This piece joins the elbow housing of an underwater arm to its wrist drive, and is the pressure hull between them. Heights run from the elbow housing's end face toward the hand.

- Elbow side: a 35 mm mouth 5.7 mm deep, a 20 degree cone, then a smooth 34 mm bore from 7.1 to 9.9 mm deep. Four radial M2 countersunk screws, 90 degrees apart, sit 3.8 mm inside the face.
- Wrist side: the drive's fixed head enters from below. It is 34 mm across with an O-ring at 40 to 41 mm, and 35 mm across from 43.4 to 47.5 mm, with four radial M2 threads at 45.2 mm. A 33.9 mm plate on top of it must seat against a shoulder at 35.4 mm, which takes the sea's thrust of 2.7 kN.
- Motor and board, 31.8 mm across, reach up to 14 mm, and a holder on them, 30 mm across, up to 4 mm. Wires need a 20 mm passage above.
- Below the head a 36.6 mm neck turns freely. A ring on it begins at 55.5 mm.
- 30 bar of sea water outside, 4 N m of bending, 40 mm outside diameter at most.
- Yearly need: 200.

Pressure sizes this tube; 4 N m of bending is little for its diameter. It is turned from 6061-T6 bar and hard anodised, with the radial holes drilled in a jig.

Between its ends I recess the bore to a 1.3 mm wall: 3 x 20 / 1.3 = 46 MPa. An endless tube of that wall would collapse only above 50 bar, and this recess is only 31 mm long.

The upper spigot steps from 34.96 mm at the screws to 33.96 at the O-ring, so the ring passes the housing's screw holes free. Its M2 threads would break into the dry side of a thin spigot. A rib inside, 5.2 mm wide and bored 22 mm, keeps them blind with about 1 mm to spare and leaves the wires their passage.

The lower mouth has the same step and a 20 degree cone to squeeze the head's O-ring. Above them the bore narrows to 32 mm at 35.4 mm, which is the shoulder for the head's plate. The mouth's screw holes lie on the wet side of the O-ring. A 37.2 mm skirt then surrounds the turning neck with 0.3 mm all round, against sand. The tube ends at 55.2 mm, clear of the ring.

The part in build123d (millimetres):

```python
"""Forearm tube. z = 0 lies in the spigot's end, and z points away from the hand: the elbow housing's end face is at z = -9.9.
Depths count from the arm's base end toward the hand; that face lies at 160.3."""

import math
from collections import namedtuple
from build123d import *

TUBE_D = 40
EDGE = 0.3
LINE_DEEP = 0.45  # V grooves that set off the joint bands
LOWER_SEAM = 160.3
LOWER_SCREWS = 156.5
LOWER_SPIGOT = 150.4
WRIST_DEPTH, FOREARM_LINES, WRIST_SEAM = 202, (203.8, 207.2, 212.4), 215.5
BAND_ANGLES = range(0, 360, 90)
PITCH = {1.6: 0.35, 2: 0.4, 3: 0.5, 4: 0.7, 6: 1, 10: 1}
SLIP = 0.04
STAND_OFF = 0.1  # between faces that must not seat before their neighbours do
GROOVE_W = 1.3
GROOVE_DEEP = 0.8
BandScrew = namedtuple("BandScrew", "d length head hole sink tapped")
LIGHT, HEAVY = BandScrew(1.6, 5, 3, 1.7, 3.5, 3.5), BandScrew(2, 6, 3.8, 2.2, 4, 4.3)  # radial, countersunk, in ISO 273 fine holes; four M2 bear 18 N m of bending
SINKS = {screw.hole: screw.sink for screw in (LIGHT, HEAVY)}
BAND_STEP, BAND_LAND, LEAD_IN = 1, 1.8, 1.4  # a mouth is wider at its screws than at its seal: the O-ring passes the holes free, and a 20 degree cone squeezes it
SOCKET_D = 34
ROOM_D = 32
BAND_D = SOCKET_D + BAND_STEP
Seat = namedtuple("Seat", "d width shoulder abutment thread mouth head skirt")
SLIM = Seat(d=31, width=5, shoulder=22.5, abutment=28, thread=33, mouth=34, head=36.6, skirt=37.2)
FLANGE_Z = -5.8
BAND_Z = -3.5
PLATE_TOP = 6.3
HULL_WALL = 1.3  # where the tubes are recessed inside: 46 MPa at 30 bar; between their thick ends they stand over 100 bar
SPIGOT_BORE, SCREW_RIB_D, SCREW_RIB_W = 29.5, 22, 5.2  # a rib inside each spigot keeps its threads blind
Profile = namedtuple("Profile", "top outside inside grooves threads", defaults=((), (), ()))
Groove = namedtuple("Groove", "mouth root top width vee", defaults=(False,))
Bore = namedtuple("Bore", "kind d depth places through", defaults=(False,))  # kind: drill, flat, sink, ream or tap
POINT = 0.3  # length of a drill's point, in diameters


def radial(r, angles, z):
    """Places round a tube, facing outward."""
    return [Rot(0, 0, a) * Pos(r, 0, z) * Rot(0, 90, 0) for a in angles]


def hung(top, outside, inside=(), grooves=(), threads=()):
    """A profile given by depths; its origin lies in its upper face."""
    def rows(lands):
        return [(d, top - depth, *edge) for d, depth, *edge in lands]
    return Profile(0, rows(outside), rows(inside), [g._replace(top=top - g.top) for g in grooves],
                   [t._replace(top=top - t.top, end=top - t.end) for t in threads])


def contour(profile, side):
    """(radius, z) from the top down, outside (1) or inside (-1). A land is (diameter, lower end, chamfer); a pair of diameters is a cone."""
    lands = (profile.outside if side > 0 else profile.inside) or [(0, profile.outside[-1][1])]
    radii = [(d[0] / 2, d[1] / 2) if isinstance(d, tuple) else (d / 2, d / 2) for d, *_ in lands]
    points, top = [], profile.top
    for k, (_, end, *edge) in enumerate(lands):
        before = side * (radii[k][0] - radii[k - 1][1]) if k else math.inf
        after = side * (radii[k][1] - radii[k + 1][0]) if k + 1 < len(lands) else math.inf
        for r, z, step, way in ((radii[k][0], top, before, -1), (radii[k][1], end, after, 1)):
            c = min(edge[0] if edge else EDGE, step, 0.45 * (top - end)) if r and radii[k][0] == radii[k][1] else 0
            points += [(r, z + way * c), (r - side * c, z)][::way] if c > 0.01 else [(r, z)]
        top = end
    return [p for k, p in enumerate(points) if not k or math.dist(p, points[k - 1]) > 1e-6]


def groove_section(groove):
    mouth = groove.mouth + math.copysign(0.02, groove.mouth - groove.root)
    with BuildSketch() as section:
        with Locations((groove.mouth / 2 if groove.vee else (mouth + groove.root) / 4, groove.top - groove.width / 2)):
            if groove.vee:
                RegularPolygon(groove.width / 2, 4)
            else:
                Rectangle(abs(mouth - groove.root) / 2, groove.width)
    return section.sketch


def half_section(profile):
    with BuildSketch(Plane.XZ) as section:
        Polygon(*contour(profile, -1), *contour(profile, 1)[::-1], align=None)
        for groove in profile.grooves:
            add(groove_section(groove), mode=Mode.SUBTRACT)
    return section.sketch


def revolved(section):
    with BuildPart() as part:
        revolve(section, Axis.Z)
    return part.part


def tap_drill(bore):
    """Diameter and depth of the hole under a thread."""
    return bore.d - PITCH[bore.d], bore.depth + 1.7 * PITCH[bore.d]


def drill(bores):
    """Cuts holes in the part that is being built. Each place's z points out of the work."""
    for bore in bores:
        lands = ([((SINKS[bore.d], bore.d), (bore.d - SINKS[bore.d]) / 2)] if bore.kind == "sink" else []) + [(bore.d, -bore.depth, 0)]
        if not bore.through and bore.kind != "flat":
            d, depth = tap_drill(bore) if bore.kind == "tap" else (bore.d, bore.depth)
            lands += [(d, -depth, 0)] * (bore.kind == "tap") + [((d, 0), -depth - POINT * d)]
        with BuildSketch(Plane.XZ, mode=Mode.PRIVATE) as section:
            points = contour(Profile(0, lands), 1)
            Polygon((0, 0), *[(0, points[-1][1])] * (points[-1][0] > 0), *points[::-1], align=None)
        tool = revolved(section.sketch)
        add([place * tool for place in bore.places], mode=Mode.SUBTRACT)


def seal_groove(bore, top):
    return Groove(bore, bore - 2 * GROOVE_DEEP, top, GROOVE_W)


def recess(bore, d, top, end):
    """Thins a tube's wall from inside."""
    return Groove(bore, d - 2 * HULL_WALL, top, abs(end - top))


def line(d, top):
    return Groove(d, d - 2 * LINE_DEEP, top, 2 * LINE_DEEP, vee=True)


def band_holes(screw, d, bore, angles, z, place=Location()):
    """Countersunk holes for radial screws."""
    return Bore("sink", screw.hole, (d - bore) / 2 + 0.1, [place * p for p in radial(d / 2, angles, z)], True)


def band_threads(screw, d, angles, z):
    return Bore("tap", screw.d, screw.tapped, radial(d / 2, angles, z))


STEP_Z = BAND_Z + BAND_LAND
WRIST_STEP = WRIST_DEPTH - STEP_Z - STAND_OFF
FOREARM_TUBE = hung(LOWER_SPIGOT, [(SOCKET_D - SLIP, LOWER_SCREWS - BAND_LAND), (BAND_D - SLIP, LOWER_SEAM, 0.2), (TUBE_D, WRIST_SEAM - 2), (TUBE_D, WRIST_SEAM, 0.7)],
                    [(SPIGOT_BORE, LOWER_SCREWS - SCREW_RIB_W / 2), (SCREW_RIB_D, LOWER_SCREWS + SCREW_RIB_W / 2), (SPIGOT_BORE, LOWER_SEAM + 1),
                     (ROOM_D, WRIST_DEPTH - PLATE_TOP), (SOCKET_D, WRIST_STEP - LEAD_IN), ((SOCKET_D, BAND_D), WRIST_STEP),
                     (BAND_D, WRIST_DEPTH - FLANGE_Z, 0.4), (SLIM.skirt, WRIST_SEAM, 0.2)],
                    [seal_groove(SOCKET_D, LOWER_SPIGOT + 1.1), recess(ROOM_D, TUBE_D, LOWER_SEAM + 2.5, WRIST_DEPTH - PLATE_TOP - 2),
                     *[line(TUBE_D, depth - LINE_DEEP) for depth in FOREARM_LINES]])
FOREARM_TUBE_HOLES = [band_threads(HEAVY, BAND_D, BAND_ANGLES, LOWER_SPIGOT - LOWER_SCREWS),
                      band_holes(HEAVY, TUBE_D, BAND_D, BAND_ANGLES, LOWER_SPIGOT - WRIST_DEPTH + BAND_Z)]

with BuildPart() as tube:
    revolve(half_section(FOREARM_TUBE), Axis.Z)
    drill(FOREARM_TUBE_HOLES)

result = tube.part
```
